Two plastic water tanks stand one behind the other in an upright cleaning robot. They need a floor that carries them, keeps them in place and lets their pipes through. Datum: x forward, y left, z up; tank bottoms at z 400.

- Tanks: each 152 mm along x by 336 across, centred at x −147 and 18. Widths vary from batch to batch.
- Frame sides face inward at y ±200; a bulkhead stands at x 100.
- Below the rear tank: a sump of 70 mm at (−147, −70); pipes with 48 mm nuts at (−139, 0) and (−165, 108). Below the front tank: a tap of 28 mm at (−22, −113).
- A 29 mm drain hose leaves aft at y −45, climbing: its middle crosses x −262 at about z 372.
- The rear cover needs two M4 threads at x −262, y ±80, z 385.
- A screwdriver must pass down at (86, ±36).
- Load 380 N. Occasional drips. 1,500 a year.

This is a tray full of holes, so I laser cut it from 1.9 mm S235 and fold it. Its sides turn down 24 mm to be welded to the frame, and it is powder coated with the frame.

If the sides alone carried it, 380 N spread over the tanks' 336 mm, in a span of 0.4 m, would bend it with 22 N m. Through the sump's opening, the hose's notch and a screwdriver hole about 254 mm of sheet remains, which gives 144 MPa; S235 yields at 235. The bulkhead, welded along the front edge, reduces that.

Tabs cut from the sheet itself stand 20 mm up beside and behind each tank, with 0.5 mm of play. They can be bent to suit a batch, so no separate brackets are needed.

One long opening, 78 mm wide, serves both the sump and the suction pipe. The air pipe's hole is 61.5 mm, so the nut's corners pass. The rear edge turns down to take pressed-in M4 nuts for the cover.

The model, in CadQuery:

```python
"""Shelf."""

import math

import cadquery as cq

SIDES = (1, -1)  # left, right
UP = cq.Vector(0, 0, 1)
FAR = 400
CLINCH = {3: 4.2, 4: 5.4, 6: 8.7}  # holes of self-clinching nuts and standoffs
REAR_WELL_Y, REAR_WELL_Z = 80, (385, 850)
SHEET = 1.9
FRAME_X = (-215, 124)
FRAME_Y = 202
INSIDE_Y = FRAME_Y - SHEET
SHELF_Z = 400
BULKHEAD_X = 100
FLANGE = 24
SHELF_REAR = -262
BRACE_BOLT = (86, 36)
TANK_HALF = 168
TANK_PLAY = 0.5  # the shelf's tabs are bent to suit each batch of tanks
RECOVERY_X, FRESH_X, TANK_L = -147, 18, 152
PIPE_HOLE = 40.5
AIR_PIPE = (-165, 108)
SUMP_Y = -70
SUMP_D = 70
DRAIN_AIM = 168
DRAIN_D = 29
DRAIN_NOTCH = 118
FITTING_HOLE = 23
TAP_AT = (-22, -113)


def folded(plane, corners, t, span):
    """Sheet bent along the corners, with its metal on their left and inside radii of t; span is measured along the plane's normal."""
    corners = [cq.Vector(*corner) for corner in corners]
    lefts = [UP.cross(b - a).normalized() for a, b in zip(corners, corners[1:])]
    pairs = list(zip([lefts[0], *lefts], [*lefts, lefts[-1]]))
    inner = [corner + (a + b) * (t / (1 + a.dot(b))) for corner, (a, b) in zip(corners, pairs)]
    turns_left = [a.cross(b).z > 0 for a, b in pairs[1:-1]]
    length = span[1] - span[0]
    section = cq.Workplane(plane).workplane(offset=span[0])
    sheet = section.polyline([*corners, *inner[::-1]]).close().extrude(length)
    for bend in [(a, b) if left else (b, a) for a, b, left in zip(inner[1:], corners[1:], turns_left)]:
        for corner, radius in zip(bend, (t, 2 * t)):
            middle = section.plane.toWorldCoords(corner + UP * (length / 2))
            sheet = sheet.edges(cq.selectors.NearestToPointSelector(middle.toTuple())).fillet(radius)
    return sheet


def centred(length, middle=0):
    return middle - length / 2, middle + length / 2


top = cq.Workplane("XY", origin=(0, 0, SHELF_Z))

shelf = (
    top.moveTo((SHELF_REAR + 6 + BULKHEAD_X) / 2, 0)
    .rect(BULKHEAD_X - SHELF_REAR - 6, 2 * INSIDE_Y - 12)
    .extrude(-SHEET)
    .edges("|Z and <X")
    .fillet(40)
)

# a channel along x, its legs turned down
tip_z = SHELF_Z - FLANGE
channel = folded(
    "YZ",
    [(INSIDE_Y, tip_z), (INSIDE_Y, SHELF_Z), (-INSIDE_Y, SHELF_Z), (-INSIDE_Y, tip_z)],
    SHEET,
    (FRAME_X[0] + 5, BULKHEAD_X),
)

# the turned-down rear edge that the rear cover is screwed to
rear_flange = folded(
    "XZ",
    [(SHELF_REAR + FLANGE, SHELF_Z), (SHELF_REAR, SHELF_Z), (SHELF_REAR, tip_z)],
    SHEET,
    centred(2 * REAR_WELL_Y + 30),
).cut(
    cq.Workplane("YZ")
    .pushPoints([(side * REAR_WELL_Y, REAR_WELL_Z[0]) for side in SIDES])
    .circle(CLINCH[4] / 2)
    .extrude(-FAR)
)
shelf = shelf.union(channel).union(rear_flange)

root = TANK_HALF + TANK_PLAY
for x in (RECOVERY_X + 30, FRESH_X + 30):  # lanced tabs cradle the tanks
    shelf = shelf.cut(top.pushPoints([(x, side * (root - 8)) for side in SIDES]).box(36, 28, 3 * SHEET))
    tab = folded(
        "YZ",
        [(root, SHELF_Z + 20), (root, SHELF_Z - SHEET), (root + 8, SHELF_Z - SHEET)],
        SHEET,
        centred(30, x),
    )
    shelf = shelf.union(tab).union(tab.mirror("XZ"))
for x in (middle - TANK_L / 2 - TANK_PLAY for middle in (RECOVERY_X, FRESH_X)):
    shelf = shelf.cut(top.pushPoints([(x + 8, 50)]).box(28, 36, 3 * SHEET))
    tab = folded(
        "XZ",
        [(x - 8, SHELF_Z - SHEET), (x, SHELF_Z - SHEET), (x, SHELF_Z + 20)],
        SHEET,
        centred(30, -50),
    )
    shelf = shelf.union(tab)

sets = [
    (PIPE_HOLE + 21, [AIR_PIPE]),
    (FITTING_HOLE + 20, [TAP_AT]),
    (10, [(BRACE_BOLT[0], side * BRACE_BOLT[1]) for side in SIDES]),  # the small ones let a screwdriver through
]
for d, centres in sets:
    shelf = shelf.cut(top.pushPoints(centres).circle(d / 2).extrude(-SHEET))

# the suction pipe and the sump
shelf = shelf.cut(
    top.pushPoints([(RECOVERY_X, SUMP_Y / 2)])
    .slot2D(-SUMP_Y + SUMP_D + 8, SUMP_D + 8, 90)
    .extrude(-SHEET)
)

# the drain hose
drain_y = SUMP_Y + DRAIN_NOTCH * math.sin(math.radians(DRAIN_AIM))
shelf = shelf.cut(
    top.pushPoints([(SHELF_REAR, drain_y)])
    .rect(40, DRAIN_D + 15)
    .extrude(-FLANGE)
    .edges("|Z")
    .fillet(8)
)

result = shelf
```
